- Job: carries one corner of a pool cleaning robot's sloping underside over bumps that its wheels have not reached.
- Turns freely on a fixed steel pin, 3 mm in diameter, whose axis is the datum.
- The pin crosses a pocket about 9 mm wide at the axis. The pocket's end walls are 11 mm from the axis and its roof 11.5 mm above it.
- The underside round the pocket lies 3 mm below the axis. The roller must stand at least 5 mm proud of it.
- Load: 45 N, when the full robot is set down on one end and two rollers share it.
- Runs in chlorinated water with some grit, without grease.
- 160,000 a year.

The roller runs wet and ungreased on steel, so I mould it in acetal, which slides well and does not rust. At 20 mm across it stands 7 mm proud of the underside and keeps 1 mm from the pocket's end walls. It is 8 mm wide, which leaves about 0.5 mm on each side.

The bore is 3.3 mm, so grit and water can pass the 3 mm pin. The hub keeps the full 8 mm width: 45 N / (3 x 8 mm) is 1.9 N/mm², a light load for acetal.

A ring-shaped recess in each face leaves a 2.4 mm web between rim and hub, so the moulding has no thick core to sink. The tread is crowned. The mould parts on the crown, and both halves release without slides.

The part in CadQuery (millimetres):

```python
"""Roller."""

import math
import cadquery as cq

DRAFT = 2  # degrees, in the recesses; the bore has none
ROLLER_D = 20
ROLLER_W = 8
ROLLER_PIN_D = 3
RUN_PLAY = 0.3


def tan(degrees):
    return math.tan(math.radians(degrees))


r, half = ROLLER_D / 2, ROLLER_W / 2
roller = (
    cq.Workplane("XZ")
    .moveTo(0, half)
    .lineTo(r - 1.8, half)
    .spline([(r - 0.45, half / 2), (r, 0), (r - 0.45, -half / 2), (r - 1.8, -half)], includeCurrent=True)
    .lineTo(0, -half)
    .close()
    .revolve(360, (0, 0), (0, 1))
)

# the ring-shaped recess in each side narrows toward its floor
inset = (half - 1.2) * tan(DRAFT)
recess = (
    cq.Workplane("XZ")
    .polyline([(7.2 / 2, half), (13 / 2, half), (13 / 2 - inset, 1.2), (7.2 / 2 + inset, 1.2)])
    .close()
    .revolve(360, (0, 0), (0, 1))
)
roller = roller.cut(recess).cut(recess.mirror("XY"))

result = roller.faces(">Z").workplane(origin=(0, 0, 0)).hole(ROLLER_PIN_D + RUN_PLAY)
```
